A hand-set slide has a channel-shaped table that moves over a fixed base. A spring keeps the table against its micrometer. This part closes one end of the table, takes the spring's push, guides the spring and stops the travel.

Datum: the table's end face; y from its middle, z from the surface under the base.
- Table end: 76.2 mm wide, z = 1 to 20. M2 threads at y = ±35, z = 5.5 and 15.5, 5 mm deep.
- Spring on the line y = 0, z = 6: 8 mm outside, 6.4 mm inside, 8 to 15.5 N.
- A ground steel pin, 5 mm across and 40 mm long, stands inside the spring and must stay fixed.
- The base meets this part at the end of travel, with up to 100 N from the micrometer.
- Stay above z = 0 and no higher than z = 20, where other parts lie or pass.
- On one slide, another slide's table passes 5 mm out from the end face: plate, pin and screw heads must stay short of it.
- Six a year.

A plain plate across the channel's open end can be spring seat and stop at once. It follows the table's outline, 76.2 x 19 mm, so it stays 1 mm off the surface below.

It is 4 mm thick. Taken as a bar on its screws 70 mm apart, with the whole 100 N in the middle, it bends with 1.75 N m. The pin's hole leaves 14 mm of height, and the stress is 47 MPa. The real contact is spread wider, so this is the upper bound.

The pin is pressed into a hole reamed to 4.97 mm, right through the plate, and 36 mm of it guide the spring. The 2 mm heads of the M2 screws sink in 2.1 mm counterbores and leave the end flush.

The reamed hole and the counterbores call for milling in any case, so the outline is milled too, from 6061, and anodised.

The part in OpenSCAD (millimetres):

```openscad
// Spring plate. x = 0 is the table's middle: the table's end face is at x = -46.8, and the plate lies outside it, toward -x.

$fn = 96;
eps = 0.01;

CLEARANCE = 2.4;    // M2
COUNTERBORE = 4.2;  // M2
COUNTERBORE_DEPTH = 2.1;

DOWEL_TIGHT = 0.03;
TABLE_L = 101.6;
TABLE_W = 76.2;
SLIDE_H = 20;
SKIRT_Z = 1;
END_PLATE_T = 4;
END_PLATE_SCREW_Y = 35;
END_PLATE_SCREW_Z = [5.5, 15.5];
SPRING_Z = 6;
SPRING_PIN_D = 5;

// A hole through the plate, along +x from its outer face, with an optional counterbore.
module drill(y, z, d, sink_d = 0, sink = 0) {
    translate([-TABLE_L / 2 - eps, y, z])
        rotate([0, 90, 0]) {
            cylinder(d = d, h = END_PLATE_T + 2 * eps);
            if (sink > 0)
                cylinder(d = sink_d, h = sink + eps);
        }
}

difference() {
    translate([-TABLE_L / 2, -TABLE_W / 2, SKIRT_Z])
        cube([END_PLATE_T, TABLE_W, SLIDE_H - SKIRT_Z]);

    // Screw holes
    for (y = [-END_PLATE_SCREW_Y, END_PLATE_SCREW_Y], z = END_PLATE_SCREW_Z)
        drill(y, z, CLEARANCE, COUNTERBORE, COUNTERBORE_DEPTH);

    // Seat of the spring pin
    drill(0, SPRING_Z, SPRING_PIN_D - DOWEL_TIGHT);
}
```
